The soft end of an oval vacuum cup must seal on oily pressings at -10 to 200 °C that are painted later, flat or crowned across to a 60 mm radius, within 100 x 50 mm under vacuum. Heights count from the free lip plane on the central axis: a round-ended metal plate, 60 x 20 mm, lies inside from 8.74 to 13.5 mm, with a central M10 thread to keep bare, and 10 mm holes at 16.5 mm and 4.8 mm holes at 21 mm to each side along its length; a 16 mm steel ring on it reaches 14.5 mm, where a neck with a 16.3 mm flat bears, and air leaves by a 6 mm bore at 8.5 mm. At -0.6 bar, each of the 3,000 bodies a year passes 140 N of pull and 108 N sideways from sheet to plate.

Heat rules out nitrile and later painting rules out silicone, so the body is fluoroelastomer, moulded round the plate. Rubber joins through the plate's 10 mm holes and keys it. Mould pins leave two 3 mm blind holes inside the 4.8 mm ones, lined with 0.9 mm of rubber.

The sealing line, 80.6 x 38.6 mm, encloses 2,790 mm², or 167 N at 0.6 bar before losses. A 60 mm crown drops 3.2 mm at the lip, so the ribs that stop the sheet stand 4 mm above the lip plane. The skirt is 1.9 mm thick near its root so that it bends there.

Chevron grooves drain oil from the ribs. Six channels lead air from the groove behind the lip to the gaps between ribs, so the inner band cannot seal early.

A 14 mm recess below the plate opens the way to the air bore. The pocket above is 16.3 mm across, so the neck's flat bears on steel and not on rubber.

The part in FreeCAD (millimetres):

```python
"""Cup body. Its origin is the middle of the plate, toward which the rubber shrinks."""

import math
import FreeCAD as App
import Part
from FreeCAD import Vector

straight = 42  # between the centres of the round ends
end_x = straight / 2
stroke = 4  # lip plane to rib faces
back_z = 14.5
back_r = 12.5
back_fillet = 0.3
root_z = 9.5
root_fillet = 2
skirt_angle = 39
knee_r = 18.3
knee_z = root_z - (knee_r - back_r) * math.tan(math.radians(skirt_angle))
knee_fillet = 1.2
step_r = 18.7
step_z = 3.3
step_fillet = 0.5
bead_r = 20.2
bead_z = 2.7
bead_fillet = 0.8
rim_r = 20.5
parting_z = 1.7  # the mould parts at the rim, clear of the sealing edge
heel_radius = 4
seal_r = 19.3
seal_land = 0.3
roof_z = 5.5
roof_r = 15  # leaves the skirt under 2 thick at its root, so that about 30 N flatten it
roof_fillet = 4
lip_slope = roof_z / (seal_r - roof_r)
oil_groove_r = 18.4
oil_groove_w = 0.8
oil_groove_z = 2  # its crown
channel_x = 15
channel_from = 12.8
channel_w = 0.7
rib_count = 7
rib_pitch = 6
rib_w = 3.4
middle_rib_w = 4
rib_from = 3.8
rib_to = 11.5
rib_foot = 12.3
rib_corner = 0.5
rib_root = 0.3
wedge_count = 4
wedge_angle = 27
spine_w = 3
spine_to = 17.2
chevron_pitch = 3
rib_chevron = 6.9  # first point, from the centre line
rib_chevrons = 2
spine_chevron = 10.2  # first point, from the port
spine_chevrons = 3
chevron_angle = 42
chevron_fillet = 1
chevron_arm = 3
chevron_w = 0.8
chevron_depth = 0.8
chevron_draft = 12
recess_d = 14
recess_chamfer = 0.5
ring_pocket_d = 16.3
pocket_d = 6.8
pocket_z = 7.8
pocket_chamfer = 0.3
pocket_fillet = 0.4
pin_d = 3
pin_z = 11.5
pin_lead = 0.7  # the pin's coned tip
gate_x = 14.5
gate_d = 2.5
gate_well_d = 8
gate_well_depth = 0.2
vent_r = 11
vent_d = 1.5
vent_depth = 0.1
ring_t = 1
plate_length = 60
plate_width = 20
plate_t = 4.76  # 3/16 inch stock
plate_top = back_z - ring_t
plate_z = plate_top - plate_t
plate_middle = plate_top - plate_t / 2
window_x = 16.5
window_d = 10
pin_play = 0.9  # a side: rubber lines the pin's hole, and the plate lies true within 2.5 degrees
notch_d = pin_d + 2 * pin_play

origin = Vector(0, 0, 0)
z_axis = Vector(0, 0, 1)


def line(start, end):
    return Part.LineSegment(start, end).toShape()


def rounded_line(corners):
    """Edges through a list of (point, radius), each inner corner rounded to its radius."""
    edges = []
    start = corners[0][0]
    for i in range(1, len(corners) - 1):
        corner, radius = corners[i]
        if not radius:
            edges.append(line(start, corner))
            start = corner
            continue
        u = (corners[i - 1][0] - corner).normalize()
        v = (corners[i + 1][0] - corner).normalize()
        half = u.getAngle(v) / 2
        first = corner + u * (radius / math.tan(half))
        last = corner + v * (radius / math.tan(half))
        middle = corner + (u + v).normalize() * (radius / math.sin(half) - radius)
        edges += [line(start, first), Part.Arc(first, middle, last).toShape()]
        start = last
    edges.append(line(start, corners[-1][0]))
    return edges


def slot(length, width):
    """A round-ended face along X, centred on the origin."""
    x, r = (length - width) / 2, width / 2
    return Part.Face(Part.Wire([
        line(Vector(-x, -r, 0), Vector(x, -r, 0)),
        Part.Arc(Vector(x, -r, 0), Vector(x + r, 0, 0), Vector(x, r, 0)).toShape(),
        line(Vector(x, r, 0), Vector(-x, r, 0)),
        Part.Arc(Vector(-x, r, 0), Vector(-x - r, 0, 0), Vector(-x, -r, 0)).toShape(),
    ]))


def placed(shape, x, angle):
    """A copy turned about Z, then moved along the centre line."""
    return shape.rotated(origin, z_axis, angle).translated(Vector(x, 0, 0))


def cup_section():
    """Half the section across the cup: back block, skirt, bead and sealing lip, each corner with its blend."""
    heel, rim = Vector(0, seal_r + seal_land, 0), Vector(0, rim_r, parting_z)
    edges = rounded_line([
        (heel, 0),
        (Vector(0, seal_r, 0), 0),
        (Vector(0, roof_r, roof_z), roof_fillet),
        (Vector(0, 0, roof_z), 0),
        (Vector(0, 0, back_z), 0),
        (Vector(0, back_r, back_z), back_fillet),
        (Vector(0, back_r, root_z), root_fillet),
        (Vector(0, knee_r, knee_z), knee_fillet),
        (Vector(0, step_r, step_z), step_fillet),
        (Vector(0, bead_r, bead_z), bead_fillet),
        (rim, 0),
    ])
    chord = heel - rim
    sagitta = heel_radius - math.sqrt(heel_radius ** 2 - (chord.Length / 2) ** 2)
    outward = Vector(1, 0, 0).cross(chord).normalize()
    edges.append(Part.Arc(rim, (rim + heel) * 0.5 + outward * sagitta, heel).toShape())
    section = Part.Face(Part.Wire(edges))
    # Oil groove, which leaves a second sealing edge
    groove = slot(2 * oil_groove_z, oil_groove_w)
    groove.Placement = App.Placement(Vector(0, oil_groove_r, 0), App.Rotation(Vector(0, 1, 0), 90))
    return section.cut(groove).Faces[0]


def cup_shell():
    """The section carried round the oval."""
    section = cup_section()
    side = section.translated(Vector(-end_x, 0, 0)).extrude(Vector(straight, 0, 0))
    end = section.translated(Vector(end_x, 0, 0)).revolve(Vector(end_x, 0, 0), Vector(0, 0, -1), 180)
    return side.multiFuse([end, placed(side, 0, 180), placed(end, 0, 180)]).removeSplitter()


def rib_section():
    """A rib along its length: square at the inner end, sloping at the outer."""
    return Part.Face(Part.makePolygon([
        Vector(rib_from, 0, stroke),
        Vector(rib_to, 0, stroke),
        Vector(rib_foot, 0, roof_z),
        Vector(rib_from, 0, roof_z),
        Vector(rib_from, 0, stroke),
    ]))


def chevron_outline(half_w, z):
    sweep_back = chevron_arm * math.tan(math.radians(chevron_angle))
    x = half_w / math.cos(math.radians(chevron_angle))
    start = Vector(x - sweep_back, -chevron_arm, z)
    return Part.Wire(rounded_line([
        (start, 0),
        (Vector(x, 0, z), chevron_fillet + half_w),
        (Vector(x - sweep_back, chevron_arm, z), 0),
        (Vector(-x - sweep_back, chevron_arm, z), 0),
        (Vector(-x, 0, z), chevron_fillet - half_w),
        (Vector(-x - sweep_back, -chevron_arm, z), 0),
        (start, 0),
    ]))


def chevrons(first, count):
    """A row of oil grooves with slanted walls, their rounded points toward +x."""
    inset = chevron_depth * math.tan(math.radians(chevron_draft))
    groove = Part.makeLoft([chevron_outline(chevron_w / 2, stroke),
                            chevron_outline(chevron_w / 2 - inset, stroke + chevron_depth)], True, True)
    return Part.makeCompound([groove.translated(Vector(first + k * chevron_pitch, 0, 0)) for k in range(count)])


def finished_rib(blank, grooves):
    """Rounds a rib's corners, blends it into the roof and cuts its grooves."""
    corners = [e for e in blank.Edges if stroke + rib_root < e.CenterOfMass.z < roof_z - rib_root]
    rib = blank.makeFillet(rib_corner, corners)
    rib = rib.fuse(Part.makeCylinder(rim_r, rib_root, Vector(0, 0, roof_z)))
    # The rib's outline on the roof, without the rim of the disc
    foot = [e for e in rib.Edges if abs(e.CenterOfMass.z - roof_z) < 1e-4 and e.Length < 2 * rim_r]
    rib = rib.makeFillet(rib_root, foot)
    below_roof = Part.makeBox(4 * rim_r, 4 * rim_r, roof_z, Vector(-2 * rim_r, -2 * rim_r, 0))
    return rib.common(below_roof).cut(grooves)


def side_rib(width, grooves):
    blank = rib_section().translated(Vector(0, -width / 2, 0)).extrude(Vector(0, width, 0))
    return finished_rib(blank, grooves)


def end_rib(grooves):
    blank = rib_section().rotated(origin, z_axis, -wedge_angle / 2).revolve(origin, z_axis, wedge_angle)
    return finished_rib(blank, grooves)


def spine_rib(grooves):
    blank = Part.makeBox(spine_to - rib_from, spine_w, roof_z - stroke, Vector(rib_from, -spine_w / 2, stroke))
    return finished_rib(blank, grooves)


def lip_channel():
    """A half-round air way down the inside of the skirt, from the roof to the oil groove."""
    path = Part.Wire(rounded_line([
        (Vector(channel_from, 0, roof_z), 0),
        (Vector(roof_r, 0, roof_z), roof_fillet - channel_w / 2),
        (Vector(oil_groove_r, 0, (seal_r - oil_groove_r) * lip_slope), 0),
    ]))
    profile = Part.Wire(Part.makeCircle(channel_w / 2))
    profile.Placement = App.Placement(Vector(channel_from, 0, roof_z), App.Rotation(Vector(0, 1, 0), 90))
    return path.makePipeShell([profile], True, False)


def plate_outline():
    """Rubber flows through the two windows and keys the plate; the notch in each goes round a pin of the mould."""
    holes = []
    for x, d in ((window_x, window_d), (end_x, notch_d)):
        for side in (1, -1):
            holes.append(Part.Face(Part.Wire(Part.makeCircle(d / 2, Vector(side * x, 0, 0)))))
    return slot(plate_length, plate_width).cut(holes).Faces[0]


def pin_pocket():
    """The hollow of one pocket and its pin, on the Z axis."""
    mouth_r = pocket_d / 2 + pocket_chamfer
    pocket = Part.makeCylinder(pocket_d / 2, pocket_z - roof_z, Vector(0, 0, roof_z))
    # The 90 degree countersink runs to its point, past the floor of the pocket
    pocket = pocket.multiFuse([Part.makeCone(mouth_r, 0, mouth_r, Vector(0, 0, roof_z)),
                               Part.makeCylinder(mouth_r, roof_z)])
    floor = [e for e in pocket.Edges if abs(e.CenterOfMass.z - pocket_z) < 1e-4]
    pocket = pocket.makeFillet(pocket_fillet, floor)
    return pocket.multiFuse([Part.makeCylinder(pin_d / 2, pin_z - roof_z, Vector(0, 0, roof_z)),
                             Part.makeCone(pin_d / 2, pin_d / 2 - pin_lead, pin_lead, Vector(0, 0, pin_z))])


def cup_rubber():
    """The moulding with its tread and hollows, lying on its lip."""
    shell, plate, channel = cup_shell(), plate_outline(), lip_channel()
    grooves = chevrons(rib_chevron, rib_chevrons)
    side, wedge = side_rib(rib_w, grooves), end_rib(grooves)
    middle = side_rib(middle_rib_w, chevrons(rib_chevron + chevron_pitch, 1))
    spine = spine_rib(chevrons(spine_chevron, spine_chevrons))
    ends = [(end_x, 0), (-end_x, 180)]
    sides = [90, -90]
    wedge_pitch = 180 / wedge_count

    # Ribs: a row on each side with a wider one beside the port, a fan in each end, and two on the centre line
    ribs = []
    for k in range(-(rib_count // 2), rib_count // 2 + 1):
        for angle in sides:
            ribs.append(placed(side if k else middle, k * rib_pitch, angle))
    for x, turn in ends:
        for k in range(wedge_count):
            ribs.append(placed(wedge, x, turn + (k + 0.5) * wedge_pitch - 90))
        ribs.append(placed(spine, 0, turn))
    cup = shell.multiFuse(ribs).removeSplitter()

    # Six channels across the lip
    channels = [placed(channel, x, angle) for x in (-channel_x, channel_x) for angle in sides]
    channels += [placed(channel, x, turn) for x, turn in ends]
    cup = cup.cut(channels)

    # Room of the plate
    cup = cup.cut(plate.translated(Vector(0, 0, plate_z)).extrude(Vector(0, 0, plate_t)))

    # Recess round the air bore, through the ribs and up to the plate
    recess_r = recess_d / 2
    recess = Part.makeCylinder(recess_r + recess_chamfer, roof_z).multiFuse([
        Part.makeCone(recess_r + recess_chamfer, recess_r, recess_chamfer, Vector(0, 0, roof_z)),
        Part.makeCylinder(recess_r, plate_z - roof_z, Vector(0, 0, roof_z)),
    ])
    cup = cup.cut(recess)

    # Two blind pin pockets
    pocket = pin_pocket()
    cup = cup.cut([placed(pocket, x, turn) for x, turn in ends])

    # Pocket of the shim ring, and the well round the gate
    ring_pocket = Part.makeCylinder(ring_pocket_d / 2, ring_t, Vector(0, 0, plate_top))
    well_base = Vector(gate_x, 0, back_z - gate_well_depth)
    well = Part.makeCylinder(gate_well_d / 2, gate_well_depth, well_base)
    well = well.cut(Part.makeCylinder(gate_d / 2, gate_well_depth, well_base))
    cup = cup.cut([ring_pocket, well])

    # Marks of the four vent pins: one at each end, and two abreast of the gate
    vents = [(end_x + vent_r, 0), (-end_x - vent_r, 0), (gate_x, vent_r), (gate_x, -vent_r)]
    cup = cup.cut([Part.makeCylinder(vent_d / 2, vent_depth, Vector(x, y, back_z - vent_depth)) for x, y in vents])
    return cup.removeSplitter()


rubber = cup_rubber()
result = rubber.translated(Vector(0, 0, -plate_middle))
Part.show(result)
```
